Support the thin skins of a drone's wing between its spar and its leading edge, near the root.

- The skins are 1.1 mm plastic sheet and buckle where they span too far.
- The spar is swept 28.5 degrees. The support runs parallel to it, 58 mm ahead, measured along the flight direction.
- Datum: where that line is 4 mm outboard of the wing joint; distances run along it. The root rib's outer face is at -1.
- Room between the skins: about 90 mm high at 0, 64 at 134, 48 at 325.
- A 3 mm rib crosses at 134, in the flight direction. It has a notch 8 mm deep in its top edge.
- A 12 mm carbon pin, parallel to the span, crosses at 69, near mid-height.
- The support goes in from above, after the ribs and before the pin.
- 80 a year.

The skin needs a line of support on both faces, not a beam. A 3 mm plywood web does that: glued to both skins, it keeps them at their distance and cuts the free width beside the spar to under 50 mm. Ahead of it the skin curves round the nose and stiffens itself.

It is laser-cut, since its edges follow the wing's section. It runs from 2 to 325, so it stands just clear of the root rib.

The rib's notch is only 8 mm deep, so the web is slotted from below and keeps 8 mm above the slot. It drops into place over the rib. The slot is 5.1 mm wide, because a 3 mm rib crosses it at a slant.

Three windows take out most of the middle and leave flanges of 6 to 7 mm for the glue. The carbon pin passes through the first.

The model, in build123d:

```python
"""Nose web. x runs along it from the datum, z up from the floor on which the drone stands."""

import math
from bisect import bisect
from functools import cache
from build123d import *

LINES = [
    (0, 779, 349, -633, 270, 100, 130, 38, 14.5, 7, 3.3),
    (45, 722, 347, -631, 271, 99, 127, 38, 18, 7, 3.3),
    (110, 624, 338, -624, 272, 97, 115, 36, 21, 7, 3.3),
    (200, 499, 328, -600, 274, 88, 88, 32, 23, 6, 3.3),
    (300, 356, 320, -548, 278, 76, 58, 29, 20, 4, 3.3),
    (400, 218, 313, -492, 281, 63, 40, 29, 15, 1.5, 3.3),
    (500, 118, 307, -458, 283, 52, 31, 29, 12, 0.5, 2.6),
    (620, 38, 301, -462, 284, 43, 26, 30, 10, 0, 2.4),
    (800, -72, 294, -518, 287, 35, 22, 30, 8, 0, 2.4),
    (1050, -222, 286, -601, 294, 27, 18, 30, 6.5, 0, 2.4),
    (1300, -371, 278, -685, 301, 20, 14, 30, 5, 0, 2.4),
    (1400, -431, 277, -719, 304, 17, 13, 31, 4.4, 0, 2.4),
    (1450, -472, 279, -738, 306, 14, 11, 33, 3.4, 0, 2.4),
    (1480, -517, 283, -753, 308, 11, 9, 35, 2.4, 0, 2.4),
    (1500, -574, 289, -765, 309, 7, 7, 37, 1.6, 0, 2.4),
]
SEAM = 400
BODY_SKIN, WING_SKIN = 1.6, 1.1
BOND = 0.1  # glue line
SKY = 490
PLY = 3
SLOT_PLAY = 0.1
WEB = 10
RIB_YS = [SEAM + PLY / 2, 521.5, 733.5, 796.5, 984.5, 1241.5]
SPAR_ROOT = (35, 404)
SPAR_SWEEP = 28.5
SPAR_LAPS = [28, 12, 9, 9, 9]  # how deep each rib after the root rib sits in the spar
JOINER_DOUBLER_T = 6
WEBS = {"Nose": (-58, 2, 325), "First": (68, 2, 1134), "Second": (134, 48, 890), "Third": (198, 2, 663), "Fourth": (268, 2, 449), "Fifth": (340, 2, 225)}  # behind the spar, start, end
WEB_FLANGE, WEB_LAP, SERVO_ROOM = 7, 8, (666, 815, 0, 303)
WEB_WINDOWS = [(8, 124), (143, 250), (260, 360), (385, 437), (456, 549), (558, 651), (670, 802), (824, 944), (962, 1040), (1049, 1125)]


@cache
def fairing_curves():
    """The rows of both sides, and the second derivatives of the spline through each column."""
    rows = [(-r[0], *r[1:]) for r in LINES[:0:-1]] + LINES
    bend = [[0.0] * len(r) for r in rows]
    for _ in range(40):
        for i, (a, b, c) in enumerate(zip(rows, rows[1:], rows[2:]), 1):
            g, h = b[0] - a[0], c[0] - b[0]
            bend[i] = [(6 * ((r - q) / h - (q - p) / g) - g * m - h * n) / (2 * (g + h)) for p, q, r, m, n in zip(a, b, c, bend[i - 1], bend[i + 1])]
        bend[0], bend[-1] = bend[1], bend[-2]
    return rows, bend


@cache
def station(y):
    """The row of LINES at any y."""
    rows, bend = fairing_curves()
    i = min(max(bisect([r[0] for r in rows], y) - 1, 0), len(rows) - 2)
    h = rows[i + 1][0] - rows[i][0]
    b = (y - rows[i][0]) / h
    a = 1 - b
    return [a * p + b * q + ((a**3 - a) * m + (b**3 - b) * n) * h * h / 6 for p, q, m, n in zip(rows[i], rows[i + 1], bend[i], bend[i + 1])][1:]


def contour(y, u):
    """x and z on the section at y. u is 0 at the leading edge, 1 at the trailing edge on top and -1 below."""
    x0, z0, x1, z1, rise, sink, crest, nose, reflex, edge = station(y)
    s, p, t, chord = u * u, crest / 100, rise if u > 0 else sink, x0 - x1
    w = s * (1 - p) / (s * (1 - p) + p * (1 - s))
    q, blunt = 4 * w * (1 - w), nose * p * chord / (2 * t * t * (1 - p))
    half = t * math.copysign(math.sqrt(abs(q * (q + blunt * (1 - q) * (1 - w) ** 2))), q) + s * edge / 2
    return x0 - chord * s, z0 + (z1 - z0) * s - 12 * reflex * s**4 * (1 - s) + math.copysign(1, u) * half


def slopes(y, u):
    """The outward normal (not of unit length), and how x and z change along the span."""
    (xa, za), (xb, zb), (xc, zc), (xd, zd) = contour(y, u + 1e-4), contour(y, u - 1e-4), contour(y + 0.5, u), contour(y - 0.5, u)
    run = math.hypot(xa - xb, za - zb)
    nx, nz, dx, dz = (za - zb) / run, (xb - xa) / run, xc - xd, zc - zd
    return nx, -(nx * dx + nz * dz), nz, dx, dz


def surface(y, u, depth=0.0):
    """The point of the section at y that lies depth under the outer face."""
    x, z = contour(y, u)
    if not depth:
        return x, y, z
    nx, ny, nz, dx, dz = slopes(y, u)
    k = depth / math.hypot(1, ny)
    return x - k * (nx - ny * dx), y, z - k * (nz - ny * dz)


@cache
def around(x, y, side, depth=0.0):
    """The u at which the upper (side 1) or lower (-1) face passes x."""
    low, high = 0.0, 1.06
    for _ in range(24):
        u = (low + high) / 2
        low, high = (u, high) if surface(y, side * u, depth)[0] > x else (low, u)
    return side * u


def height(x, y, side, depth=0.0):
    return surface(y, around(x, y, side, depth), depth)[2]


def skin(y):
    return BODY_SKIN if abs(y) <= SEAM else WING_SKIN


def steps(a, b, count):
    return [a + (b - a) * k / count for k in range(count + 1)]


def between(a, b):
    return Wire([a, Edge.make_line(a @ 1, b @ 1), b, Edge.make_line(b @ 0, a @ 0)])


SPAR = Pos(*SPAR_ROOT, 0) * Rot(0, 0, 90 + SPAR_SWEEP)


def limits(place, s, thick=PLY):
    """Bottom and top of an upright plate at s along it, a glue line short of the skins."""
    faces = [(place * Pos(s, side * thick / 2)).position for side in (1, -1)]
    return max(height(p.X, p.Y, -1, skin(p.Y) + BOND) for p in faces), min(height(p.X, p.Y, 1, skin(p.Y) + BOND) for p in faces)


def web_outline(place, start, end, thick):
    places = [start + (end - start) * (1 - math.cos(t)) / 2 for t in steps(0, math.pi, 44)]
    edges = [limits(place, s, thick) for s in places]
    return Face(between(*(Edge.make_spline([(s, z[k]) for s, z in zip(places, edges)]) for k in (0, 1))))


def window(place, start, end, low=0, high=SKY, web=WEB):
    """A lightening hole that leaves a web along both skins."""
    ends = [(s, max(bottom + web, low), min(top - web, high)) for s in (start, end) for bottom, top in [limits(place, s)]]
    (a, a0, a1), (b, b0, b1) = ends
    with BuildSketch() as hole:
        Polygon((a, a0), (b, b0), (b, b1), (a, a1), align=None)
        fillet(hole.vertices(), min(14, int(0.4 * min(a1 - a0, b1 - b0, b - a))))
    return hole.sketch


def lap(s, z0, z1, wide=PLY):
    return s - (wide + SLOT_PLAY) / 2, s + (wide + SLOT_PLAY) / 2, z0, z1


def plate(place, start, end, thick=PLY, windows=(), cuts=(), tenons=(), holes=(), web=WEB):
    """An upright frame along x that fills the section between the skins. cuts, tenons: s0, s1, z0, z1; holes: s, z, diameter."""
    with BuildPart() as frame:
        with BuildSketch(Plane.XZ):
            add(web_outline(place, start, end, thick))
            for boxes, mode in ((tenons, Mode.ADD), (cuts, Mode.SUBTRACT)):
                for s0, s1, z0, z1 in boxes:
                    with Locations((s0, z0)):
                        Rectangle(s1 - s0, z1 - z0, align=Align.MIN, mode=mode)
            for hole in windows:
                add(window(place, *hole, web=web), mode=Mode.SUBTRACT)
            for s, z, d in holes:
                with Locations((s, z)):
                    Circle(d / 2, mode=Mode.SUBTRACT)
        extrude(amount=thick / 2, both=True)
    return frame.part


def spar_station(y):
    return (y - SPAR_ROOT[1]) / math.cos(math.radians(SPAR_SWEEP))


def skew_lap(own, crossing):
    """The slot that a plate needs where spar and rib cross."""
    return crossing / math.cos(math.radians(SPAR_SWEEP)) + own * math.tan(math.radians(SPAR_SWEEP))


def lap_height(place, k):
    """Where rib k and the spar or a web meet in their half lap."""
    low, high = limits(place, spar_station(RIB_YS[k]))
    return round(high - (SPAR_LAPS[k - 1] if place is SPAR else min(WEB_LAP, (high - low) / 2)))


def rib_layers(k):
    """The middle and the thickness of rib k, with its doubler."""
    return (RIB_YS[k] - JOINER_DOUBLER_T / 2, PLY + JOINER_DOUBLER_T) if k == 2 else (RIB_YS[k], PLY)


WEB_PLACES = {name: Pos(-behind, 0) * SPAR for name, (behind, _, _) in WEBS.items()}


def crossings(name):
    """The ribs that a web passes."""
    return [k for k in range(1, 6) if WEBS[name][1] < spar_station(RIB_YS[k]) < WEBS[name][2]]


name = "Nose"

place, (_, start, end) = WEB_PLACES[name], WEBS[name]
laps = [lap(spar_station(y), 0, lap_height(place, k), skew_lap(PLY, thick)) for k in crossings(name) for y, thick in [rib_layers(k) if name == "First" else (RIB_YS[k], PLY)]]
spans = [(max(a, start + 6), min(b, end - 9)) for a, b in WEB_WINDOWS if a != SERVO_ROOM[0] + 4]
windows = [(a, b) for a, b in spans if b - a > 30 and all(high - low > 2 * WEB_FLANGE + 6 for low, high in (limits(place, a), limits(place, b)))]

result = plate(place, start, end, windows=windows, cuts=[*laps, *([SERVO_ROOM] if end > SERVO_ROOM[1] else [])], web=WEB_FLANGE)
```
